- Keeps what a robot's driven tyre throws up away from cables above and beside it, and holds one plug socket.
- Datum: floor point midway between the drive wheels; x forward, y outward, z up.
- Tyre: 200 mm in diameter, y = 210 to 260, axle at x = 0, z = 100. It moves 6 mm up and down and 1 mm fore and aft.
- Floor plate: top at z = 38, M5 threads at x = ±120, y = 250.
- Suspension arm: outer face at y = 206. Its bearing block fills x = -148 to -112 out to y = 226 (its pin to 234), from the floor plate to z = 100.
- Side cover: inner face at y = 271, underside of its step at z = 229.
- Bumper rails: inner face at y = 266, from x = ±110 toward the robot's ends, up to z = 66.
- Socket: two push-in feet for 6 mm holes at y = 250, z = 68 and 86, on the front side (on the rear side at the robot's right wheel). They reach 4 mm past a 1.5 mm sheet, toward the tyre.
- Dry indoor floor with dust and grit.
- 600 a year.

It carries only a socket, so 1.5 mm DC01 will do, laser-cut, bent at the feet, rolled to an arch and zinc-plated against rust, which zinc holds off even where grit scratches it.

The inside stands at x = ±108 and z = 214, with a 104 mm radius. That leaves 8 mm beside the tyre and 14 mm above it, so with the wheel's movement at least 7 mm remains, and 3 mm at the socket's feet, which reach 4 mm into the arch. The arch is 55 mm wide, from y = 209.5 to 264.5: it covers the tyre's full width and stays clear of both arm and cover, and 1.5 mm inside the bumper rails.

The bearing block stands where the rear foot would go. So the feet exist only on the outer half, from y = 237, which is 11 mm outside the block. Each has a 5.5 mm hole for its M5 screw. Both sides have the same feet, so one piece turned round serves left and right. The socket's two holes are in one leg.

The part in FreeCAD (millimetres):

```python
"""Mudguard. An arch over the tyre, which keeps what the tread throws from the cables. Its feet stand outboard of the suspension arm's bearing block. The origin lies on the floor below the axle, 237 mm outward from the middle between the drive wheels."""

from math import radians, cos, sin
import FreeCAD as App
import Part
from FreeCAD import Vector

CLEAR = {3: 3.4, 4: 4.5, 5: 5.5, 6: 6.6, 8: 9}
SKIN = 1.5
SKIN_R = 1.5
FLOOR_Z = 30
FLOOR_T = 8
FLOOR_TOP = FLOOR_Z + FLOOR_T
ARCH_X = 108
ARCH_Z = 214
ARCH_R = 104
ARCH_W = 55
ARCH_FOOT = 128
ARCH_SCREW = (120, 13)
COUPLING_Z, COUPLING_FEET, COUPLING_FOOT_D = 77, [(9, 0), (-9, 0)], 6
UP = Vector(0, 0, 1)
FORE = Vector(1, 0, 0)


def at_side(x, z):
    """A point on the arch's side face."""
    return Vector(x, -ARCH_W / 2, z)


def line(a, b):
    return Part.LineSegment(at_side(*a), at_side(*b)).toShape()


def arc(centre, radius, start, end):
    """An arc about centre (x, z) between two angles in degrees."""
    angles = [radians(a) for a in (start, (start + end) / 2, end)]
    return Part.Arc(*[at_side(centre[0] + radius * cos(a), centre[1] + radius * sin(a)) for a in angles]).toShape()


def drill(shape, places, z, d, depth):
    """Holes that go in against z."""
    return shape.cut([Part.makeCylinder(d / 2, depth, p, -z) for p in places])


COUPLING_SEAT = Vector(ARCH_X + SKIN, ARCH_SCREW[1], COUPLING_Z)

t, r, (x, y) = SKIN, SKIN_R, ARCH_SCREW
bend = (ARCH_X - ARCH_R, ARCH_Z - ARCH_R)
heel = (ARCH_X + t + r, FLOOR_TOP + t + r)
half = Part.Wire([
    line((0, ARCH_Z + t), (bend[0], ARCH_Z + t)),
    arc(bend, ARCH_R + t, 90, 0),
    line((ARCH_X + t, bend[1]), (ARCH_X + t, heel[1])),
    arc(heel, r, 180, 270),
    line((heel[0], FLOOR_TOP + t), (ARCH_FOOT, FLOOR_TOP + t)),
    line((ARCH_FOOT, FLOOR_TOP + t), (ARCH_FOOT, FLOOR_TOP)),
    line((ARCH_FOOT, FLOOR_TOP), (heel[0], FLOOR_TOP)),
    arc(heel, r + t, 270, 180),
    line((ARCH_X, heel[1]), (ARCH_X, bend[1])),
    arc(bend, ARCH_R, 0, 90),
    line((bend[0], ARCH_Z), (0, ARCH_Z)),
    line((0, ARCH_Z), (0, ARCH_Z + t)),
])
part = Part.Face(half).extrude(Vector(0, ARCH_W, 0))
part = part.fuse(part.mirror(Vector(0, 0, 0), FORE)).removeSplitter()
part = part.cut(Part.makeBox(2 * ARCH_FOOT, ARCH_W, 3 * t, Vector(-ARCH_FOOT, -ARCH_W, FLOOR_TOP)))
part = drill(part, [Vector(x, y, FLOOR_TOP + t), Vector(-x, y, FLOOR_TOP + t)], UP, CLEAR[5], t)
part = drill(part, [COUPLING_SEAT + Vector(0, -v, u) for u, v in COUPLING_FEET], FORE, COUPLING_FOOT_D, t)

result = part.removeSplitter()
Part.show(result)
```
